This part closes the front of our pump's motor, carries its bearing and bolts it to the frame. Measure backward from the frame's rear face.

The frame has a round recess, 83 mm wide and 2.5 deep, and four M6 threads on a 104 mm circle at 45°. The motor's shell, 79.4 mm bore and 87 outside, starts at 6 mm. The bearing, 30 x 9, lies from 3.5 to 12.5 mm, and a spring pushes it forward with 45 N. A 14 mm coupling hub passes through in front. Four M4 bolts on a 69 mm circle, also at 45°, come from behind, clamp the motor and end at 6.7 mm. The winding's insulation begins at 15 mm; leads and a protector lie before it.

The rotor clears the stator by 0.2 mm. The motor weighs about 2.5 kg, centred 52 mm back. Indoor use; 4,000 a year.

The rotor's 0.2 mm gap decides how this is made. The bearing seat and the spigot for the shell are machined in one clamping, so they share an axis. The spigot is 79.36 mm, which lets the shell shift only 0.02 mm to a side. A 2 mm register of 82.96 centres the motor in the frame.

I die cast it in A380, because hub, bosses and hollow come out of the tool. The plate is 87 mm square and 6 thick, as the shell's position asks. Inside the spigot it thins to a 3.9 mm web, leaving room for the leads. The motor's weight matters little: 25 x 52 = 1,300 N mm, or 18 N across screws 73.5 mm apart.

In front of the bearing a lip with a 22 mm opening takes the spring's push and passes the coupling hub. Four bosses, ending at 13 mm, give the M4 bolts 6.3 mm of thread.

The part in CadQuery (millimetres):

```python
"""Motor flange."""

from math import cos, radians, sin, tan
import cadquery as cq

CORE_DRAFT = 2
STOCK = 0.4  # on the machined faces of die castings


def polar(r, angle):
    return r * cos(radians(angle)), r * sin(radians(angle))


def square(circle):
    return [polar(circle / 2, angle) for angle in (45, 135, 225, 315)]


SEAT = 32.5
FLANGE_W = 87
FLANGE_R = 7
MOTOR_BOLTS, MOTOR_HOLE = square(104), 6.6
REGISTER_D = 83
REGISTER_H = 2
FLANGE_T = 6
SHELL_L = 92.5
SHELL_AT = SEAT + FLANGE_T
SHIELD_AT = SHELL_AT + SHELL_L
STATOR_D = 80
SHELL_BORE = 79.4
BEARING_D = 30
BEARING_W = 9
HUB_D = 37
WAVE_H = 1.5
BEARINGS_AT = (SEAT + 3.5, SHIELD_AT - WAVE_H - BEARING_W)
THROUGH_BOLTS = square(69)
FLANGE_HUB = 13
SPIGOT_H = 3.5


def peg(d, z, height, taper):
    """A drafted post or core pin, standing at height z; it hangs if the height is negative."""
    tip = d / 2 - abs(height) * tan(radians(taper))
    cone = cq.Solid.makeCone(
        d / 2, tip, abs(height), pnt=cq.Vector(0, 0, z), dir=cq.Vector(0, 0, height)
    )
    return cq.Workplane(obj=cone)


def ring(outer, inner, z, height):
    return cq.Workplane("XY", origin=(0, 0, z)).circle(outer / 2).circle(inner / 2).extrude(height)


def level(z):
    """Selects the edges that lie at one height."""
    return cq.selectors.BoxSelector((-100, -100, z - 0.01), (100, 100, z + 0.01))


def flange_casting():
    casting = (
        cq.Workplane("XY", origin=(0, 0, -STOCK))
        .placeSketch(cq.Sketch().rect(FLANGE_W, FLANGE_W).vertices().fillet(FLANGE_R))
        .extrude(FLANGE_T + 2 * STOCK, taper=CORE_DRAFT)
        .union(peg(REGISTER_D + 2 * STOCK, -STOCK, STOCK - REGISTER_H, 3))
        .cut(peg(REGISTER_D - 6, -REGISTER_H, REGISTER_H - STOCK, 10))
        .union(peg(SHELL_BORE + 3 * STOCK, FLANGE_T + STOCK, SPIGOT_H - STOCK, 3))
        .cut(peg(STATOR_D - 6, FLANGE_T + SPIGOT_H, -FLANGE_T, 5))
        .union(peg(HUB_D + 1, SPIGOT_H, FLANGE_HUB - SPIGOT_H, 3))
    )
    post = peg(9.5, SPIGOT_H, FLANGE_HUB - SPIGOT_H, 3)
    for x, y in THROUGH_BOLTS:
        casting = casting.union(post.translate((x, y, 0)))
    return (
        casting.edges(level(SPIGOT_H))
        .fillet(1)
        .cut(peg(BEARING_D - 2 * STOCK, FLANGE_HUB, BEARINGS_AT[0] - SEAT + STOCK - FLANGE_HUB, 2))
        .cut(peg(BEARING_D - 7, FLANGE_HUB, -FLANGE_HUB - STOCK, 3))
    )


bearing_seat = (
    cq.Workplane("XY", origin=(0, 0, BEARINGS_AT[0] - SEAT))
    .circle(BEARING_D / 2)
    .extrude(FLANGE_HUB)
)

flange = (
    flange_casting()
    .cut(ring(130, REGISTER_D - 0.04, -REGISTER_H, REGISTER_H))
    .cut(ring(130, SHELL_BORE - 0.04, FLANGE_T, FLANGE_HUB))
    .cut(bearing_seat)
    .copyWorkplane(cq.Workplane("XY", origin=(0, 0, FLANGE_HUB)))
    .pushPoints(MOTOR_BOLTS)
    .hole(MOTOR_HOLE)
    .pushPoints(THROUGH_BOLTS)
    .hole(4)
)

result = flange
```
